Needed: 50 pinions a year for the turning drive of a camera head. The pinion hangs from a servo and rolls round a fixed gear. Heights are from the head's mounting plate.
- The servo's output disc is 20 mm across and faces down at 60 mm. It has a 6 mm pilot, 3 mm long, and four M2.5 threads, 5.5 mm deep, on a 14 mm circle. The servo's mount is slotted, and slides 1.25 mm toward the fixed gear or away from it.
- The fixed gear is hard-anodised aluminium: 32 teeth, module 1.5, from 44 to 53 mm high, its axis 48 mm away. Its teeth are thinned by 0.1 mm. Above them stands a 38 mm hub.
- Below is a floor at 40 mm.
- Torque is 2 N m at peak and 3.9 N m at stall.
- The camera must not wobble when the servo holds still, so backlash is to be small. Service is in damp air.

The centre distance and the mating gear leave one answer for the teeth: 32 of module 1.5, 9 mm wide. The material is still open. Aluminium on aluminium tends to gall, so this one is brass C360, which runs well against a hard-anodised flank, cuts cleanly and doesn't rust.

The servo's disc sits 7 mm above the teeth. A 22 mm hub bridges that gap and gives the disc a full seat. It stays clear of the fixed gear's hub: 48 - 11 - 19 = 18 mm. A 6 mm bore takes the pilot, so the gear is centred by the bore and not by its screws.

Four 2.9 mm holes run right through for M2.5 x 20 screws from below. They pass 16 mm of gear and grip 4 mm of thread, and their heads stay 1.5 mm off the floor. The teeth are thinned by 0.1 mm for backlash, as the fixed gear's are. At 48 mm that makes 0.2 mm of play, or 0.2 / 24 = 0.0083 rad: the camera could swing by half a degree. So the servo is slid in on its slots until the gears just turn freely at their tightest spot. Going 0.2 mm nearer takes up 2 x 0.2 x tan 20° = 0.15 mm, and leaves 0.05 mm, or 0.13 degrees.

CAD program (build123d, mm):

```python
"""Servo gear."""

import math
from functools import cache
from build123d import *

PAN_MODULE = 1.5
PAN_TEETH = 32
PAN_FACE = 9
PAN_GEAR_Z = 44
HORN_Z = 60
HORN_D = 20
HORN_PCD = 14
CLEAR = {2.5: 2.9, 3: 3.4, 4: 4.5, 5: 5.5, 6: 6.6, 8: 9, 10: 11}
UP = (0, 0, 1)
DOWN = (0, 0, -1)
STANDING, HANGING = (Align.CENTER, Align.CENTER, Align.MIN), (Align.CENTER, Align.CENTER, Align.MAX)
CUT = Mode.SUBTRACT
BOTH = (-1, 1)


def sin(a):
    return math.sin(math.radians(a))


def cos(a):
    return math.cos(math.radians(a))


def ring_of(circle, count, start=45):
    return [(circle / 2 * cos(start + 360 * k / count), circle / 2 * sin(start + 360 * k / count)) for k in range(count)]


def facing(at, way, across=None):
    """A place whose z points the given way."""
    return Plane(origin=at, z_dir=way, x_dir=across).location


def rod(d, z0, z1, at=((0, 0),), mode=Mode.ADD):
    with Locations(*[(x, y, z0) for x, y in at]):
        Cylinder(d / 2, z1 - z0, align=STANDING, mode=mode)


def drilled(at, along, d, depth, **more):
    return {"at": tuple(at), "along": tuple(along), "d": d, "depth": depth, **more}


def drill(holes):
    """Cuts the listed holes, those of one size at once."""
    sizes = {}
    for hole in holes:
        sizes.setdefault((hole.get("ream", hole["d"]), *[hole.get(k, 0) for k in ("depth", "tap", "tap_depth", "countersink")]), []).append(facing(hole["at"], -Vector(hole["along"])))
    for (d, depth, tap, tap_depth, sink), places in sizes.items():
        with Locations(*places):
            Cylinder(d / 2, depth, align=HANGING, mode=CUT)
            if tap:
                Cylinder(tap / 2, tap_depth, align=HANGING, mode=CUT)
            if sink:
                Cone(0, sink / 2, sink / 2, align=HANGING, mode=CUT)


def teeth(module, count, backlash, z0, z1):
    """Involute spur teeth of 20 degrees, one of them on +x."""
    pitch_r = module * count / 2
    base, root, tip = pitch_r * cos(20), pitch_r - 1.25 * module, pitch_r + module
    involute = lambda r: math.sqrt(max(r * r / base**2 - 1, 0)) - math.acos(min(base / r, 1))
    half = lambda r: math.degrees((math.pi * module / 2 - backlash) / (2 * pitch_r) + involute(pitch_r) - involute(r))
    spot = lambda k, r, side: (r * cos(360 * k / count + side * half(r)), r * sin(360 * k / count + side * half(r)), z0)
    edges = []
    for k in range(count):
        edges += [Edge.make_three_point_arc(*[spot(k, r, side) for r in (root, pitch_r, tip)]) for side in BOTH]
        edges += [Edge.make_line(spot(k, tip, -1), spot(k, tip, 1)), Edge.make_line(spot(k, root, 1), spot(k + 1, root, -1))]
    extrude(Face(Wire(edges)), z1 - z0, dir=UP)


PAN_BACKLASH = 0.1
SERVO_GEAR_HOLES = [drilled((x, y, HORN_Z), DOWN, CLEAR[2.5], HORN_Z - PAN_GEAR_Z + 2) for x, y in ring_of(HORN_PCD, 4)]
HORN_PILOT = 6


@cache
def make_servo_gear():
    with BuildPart() as gear:
        teeth(PAN_MODULE, PAN_TEETH, PAN_BACKLASH, PAN_GEAR_Z, PAN_GEAR_Z + PAN_FACE)
        rod(HORN_D + 2, PAN_GEAR_Z + PAN_FACE, HORN_Z)
        rod(HORN_PILOT, PAN_GEAR_Z, HORN_Z, mode=CUT)
        drill(SERVO_GEAR_HOLES)
    return gear.part


result = make_servo_gear()
```
